Five loose tool sleeves stand in recesses on top of an aluminium support in a dental mill. One part must keep them all down and release them for cleaning or replacement.

Datum: middle sleeve, on the support's top face; x right, y rearward, mm.
- Sleeves: pitch 17 along y. Flanges 15 across end level with the top face; above them the sleeves are 13 across and rise 8.5.
- Support: top face from x -10 to 20; its outer front corner is cut away from y -47 forward. It may be tapped M2.5 beside the recesses.
- A sensor cap, 15 across, stands at y 57.5 and must not be touched.
- Lifting a tool pulls its sleeve up with at most 20 N.
- Abrasive dust is brushed off daily.
- 1,000 a year.

Holding five flanges at once takes one flat strip with five holes. It is laser cut from 5052 aluminium sheet, 1.52 mm thick, and countersunk; nothing has to be bent.

The holes are 13.7 mm across. They leave 0.35 mm round each sleeve and still cover the flange by about 0.6 mm.

Between two holes only 3.3 mm of sheet remains on the centre line, too little for a screw. The screws therefore sit 6.5 mm to the side, where the round holes draw apart. One stands at each gap, left and right in turn, and two at each end: eight in all, so every sleeve has a screw close by on both sides.

Countersunk M2.5 heads lie flush, so a brush passes over them. Their countersinks are 1.3 mm deep and fit into the sheet.

The strip is 20 mm wide, level with the support's outer face. At 94 mm long it ends at the cut-away corner in front and 3 mm from the sensor cap behind.

The model, in OpenSCAD:

```openscad
// Magazine plate.

$fn = 96;

CLEAR = 2.9;  // M2.5
WALL_T = 1.52;
POCKET_PITCH = 17;
POCKETS = 5;
PLATE_W = 20;
PLATE_L = 94;
PLATE_HOLE = 13.7;
PLATE_SINK = 5.5;  // countersink ISO 15065 for M2.5
PLATE_SCREWS = [
    for (row = [[-1, [-2.5, -0.5, 1.5, 2.5]], [1, [-2.5, -1.5, 0.5, 2.5]]])
        for (k = row[1]) [row[0] * 6.5, k * POCKET_PITCH]
];
CORNER_R = 1;
eps = 0.01;

// Holes through a wall for M2.5 countersunk screws.
module countersinks(places) {
    sink_depth = (PLATE_SINK - CLEAR) / 2;  // 90 degree countersink
    for (p = places)
        translate(p) {
            translate([0, 0, -eps])
                cylinder(d = CLEAR, h = WALL_T + 2 * eps);
            translate([0, 0, WALL_T - sink_depth])
                cylinder(r1 = CLEAR / 2, r2 = PLATE_SINK / 2 + eps, h = sink_depth + eps);
        }
}

module plate() {
    difference() {
        linear_extrude(WALL_T)
            difference() {
                offset(r = CORNER_R)
                    square([PLATE_W - 2 * CORNER_R, PLATE_L - 2 * CORNER_R], center = true);
                for (i = [0 : POCKETS - 1])
                    translate([0, (i - (POCKETS - 1) / 2) * POCKET_PITCH])
                        circle(d = PLATE_HOLE);
            }
        countersinks(PLATE_SCREWS);
    }
}

plate();
```
